The rear box of a tracked mower holds batteries, electronics and two travel motors, and needs its left wall. The box's folded 2 mm sheet ends against this wall. From the lower rear corner, the profile runs through (203, 0), (203, 256), (175, 284), (64, 284) and (0, 208) mm, forward and up; a hinged lid closes the box along the sloping and rear edges, and ends 0.5 mm short of this wall's inner face. A motor stands 19 mm inside the wall, between 88 and 198 mm from the rear edge. A fan behind it blows 30 litres a second forward on to it, and part of that air should leave here. A 12 mm test finger must not enter. Rain, dust and vibration; 300 a year.

The wall closes the end of a folded box, so it is a flat 2 mm DC01 sheet, laser-cut to the profile and welded along the folded sheet's edge. It needs no flanges: the box's own folds stiffen it, and the flat blank holds them to shape during welding.

Air from the fan strikes the motor's rear face and turns sideways. I therefore centre the outlet 80 mm from the rear edge and 150 mm up, just behind that face. Twelve tapered slots form a rosette 75 mm across with about 22 cm² of opening. Each is 11 mm wide at most, so the test finger stays out. The taper follows the spokes between them, which are nearly 4 mm wide at their narrowest.

This opening passes only a share of the air; other outlets take the rest. The wall is powder coated with the box.

The part in OpenSCAD (millimetres):

```openscad
// Left box side. x forward, y up, z into the box; the lower rear corner is at (-640, 300), the middle of the sheet on z = 0.

$fn = 96;

RAIL_REAR = -437;
BOX_T = 2;
BOX_REAR = -640;
BOX_FLOOR = 300;
BOX_TOP = 584;
BOX_CHAMFER = 28;
BOX_RIDGE_X = -576;
BOX_EAVE_Z = 508;
VENT_AT = [-560, 450];

// The area inside a band that runs round circles [x, y, r].
module wrap(wheels) {
    hull()
        for (w = wheels)
            translate([w[0], w[1]])
                circle(r = w[2]);
}

BOX_OUTLINE = [
    [BOX_REAR, BOX_FLOOR],
    [RAIL_REAR, BOX_FLOOR],
    [RAIL_REAR, BOX_TOP - BOX_CHAMFER],
    [RAIL_REAR - BOX_CHAMFER, BOX_TOP],
    [BOX_RIDGE_X, BOX_TOP]
];

module side() {
    linear_extrude(height = BOX_T, center = true)
        difference() {
            polygon(concat(BOX_OUTLINE, [[BOX_REAR, BOX_EAVE_Z]]));
            translate(VENT_AT)
                for (i = [0:11])  // a rosette lets the cooling air out
                    rotate(i * 30)
                        wrap([[15, 0, 2], [32, 0, 5.5]]);
        }
}

side();
```
